Behind a moving measuring frame sits a junction box with optical fibre couplers. Its rear opening needs a lid that a technician can take off to change a fibre.

From the centre of the opening, the box is 177 wide and 85 high outside, with corners of radius 5. Its walls are 9 thick at the two ends but only 3 along top and bottom. M3 threads, 8 deep, lie at ±83.5 across and ±34 up. The fibres inside keep clear of the opening's plane but run close behind it, so the lid mustn't dish when a hand pushes on it with 50 N. It travels with the frame at 117 mm/s in dusty air; a plain seam is accepted. One per product, 60 a year.

The box already has the depth, so the lid can stay flat: one laser-cut sheet of 5052, 177 x 85 with the box's 5 mm corners. A folded rim would need bends and would gain nothing that the box's walls don't already give.

The push decides the thickness. The opening is 159 x 79 and supports the sheet on all four sides. With 50 N in the middle, 2 mm sheet gives about 0.18 x 50 x 79² / (70,000 x 2³) = 0.1 mm. At 1 mm it would be eight times that, close to the fibres.

Four 3.4 holes match the threads in the thick end walls; the 3 mm walls above and below could not hold a screw. M3 x 8 button heads leave 6 of thread in the box. Between the screws the long edges simply lie on the walls, without a gasket.

The model, in CadQuery:

```python
"""Junction lid. The opening's centre is at y = 45.5, z = 217.5; the lid's outer face is x = 0, and the box lies toward +x."""

import cadquery as cq

SIDES = (-1, 1)
CLEARANCE = {2.5: 2.9, 3: 3.4, 4: 4.5, 5: 5.5, 6: 6.6, 8: 9}
JUNCTION_Y = (-43, 134)
JUNCTION_Z = (175, 260)
JUNCTION_R = 5
LID_T = 2
JUNCTION_MID = (sum(JUNCTION_Y) / 2, sum(JUNCTION_Z) / 2)
JUNCTION_LID_SCREWS = [(y, JUNCTION_MID[1] + b * 34) for y in (JUNCTION_Y[0] + 5, JUNCTION_Y[1] - 5) for b in SIDES]


lid = (
    cq.Workplane("YZ")
    .center(*JUNCTION_MID)
    .rect(JUNCTION_Y[1] - JUNCTION_Y[0], JUNCTION_Z[1] - JUNCTION_Z[0])
    .extrude(LID_T)
    .edges("|X")
    .fillet(JUNCTION_R)
)
screw_holes = cq.Workplane("YZ").pushPoints(JUNCTION_LID_SCREWS).circle(CLEARANCE[3] / 2).extrude(LID_T)

result = lid.cut(screw_holes)
```
